Four ink tanks ride on top of a printer's carriage and have to stay there while it runs up and down at 0.8 m/s and sometimes stops dead. Each tank is 37 mm wide, 78 mm deep and 119 mm high, weighs about 0.3 kg full, and has a hollow 31 x 72 mm and 2.5 mm deep in its base. They stand in a row at 38.5 mm pitch and are lifted out by hand for refilling. From the middle of the row, the carriage's top has M3 threads at -57.75 and +19.25 mm along it, 25 mm to either side. The top ends at +38 mm, so the fourth tank stands wholly past its edge. Moving neighbours leave 50 mm in front and behind that middle line. Needed: 200 a year.

The tanks must lift out without tools, so they stand loose in an open box and its walls do the holding. The hard case is a dead stop on the way up. A tank moving at 0.8 m/s then rises 0.8² / (2 x 9.81) = 33 mm. With walls 80 mm high, at least 45 mm of the tank is still inside, and it drops back into place.

The box is 160 x 85 mm outside. The row of tanks is 152.5 mm long, so about 5 mm of play in all remains along the row, and nearly as much across it, for easy lifting and paint.

I fold it from 1.2 mm steel in one blank. The corners stay open, so there is nothing to weld, and a spill shows at once instead of collecting.

Four M3 button screws hold it down. They lie under the first and third tanks, and their 1.65 mm heads fit into the hollow bases, so the tanks stand flat. The last 42 mm of the box hang past the carriage's edge with the fourth tank. Its 3 N act 20 mm out, which makes 0.06 N m at rest. After a dead stop it falls back 33 mm; caught within about 1 mm, it lands with 2 x 3 x 33 / 1 = 200 N, or 4 N m. The two long walls have a section modulus of 2 x 1.2 x 80² / 6 = 2560 mm³, so they see under 2 N/mm² and carry that easily. The tray is tumbled to take off sharp edges and powder coated.

CAD program (CadQuery, mm):

```python
"""Tank tray."""

import cadquery as cq

WALL = 1.2
TRAY = (160, 85, 80)
TANK_PITCH = 38.5
TRAY_SCREWS = [(x * TANK_PITCH, y) for x in (-1.5, 0.5) for y in (-25, 25)]
CLEARANCE = 3.4


def fold(length, reach, height, sheet):
    """Bent sheet: a U of the given outside length and height along X, reach wide along Y."""
    outside = (
        cq.Workplane("XY")
        .box(length, reach, height, centered=(True, True, False))
        .edges("|Y and <Z")
        .fillet(2 * sheet)
    )
    inside = (
        cq.Workplane("XY", origin=(0, 0, sheet))
        .box(length - 2 * sheet, reach, height, centered=(True, True, False))
        .edges("|Y and <Z")
        .fillet(sheet)
    )
    return outside.cut(inside)


length, width, height = TRAY
ends = fold(length, width - 4 * WALL, height, WALL)
sides = fold(width, length - 4 * WALL, height, WALL).rotate((0, 0, 0), (0, 0, 1), 90)
holes = cq.Workplane("XY").pushPoints(TRAY_SCREWS).circle(CLEARANCE / 2).extrude(WALL)

result = ends.union(sides).cut(holes)
```
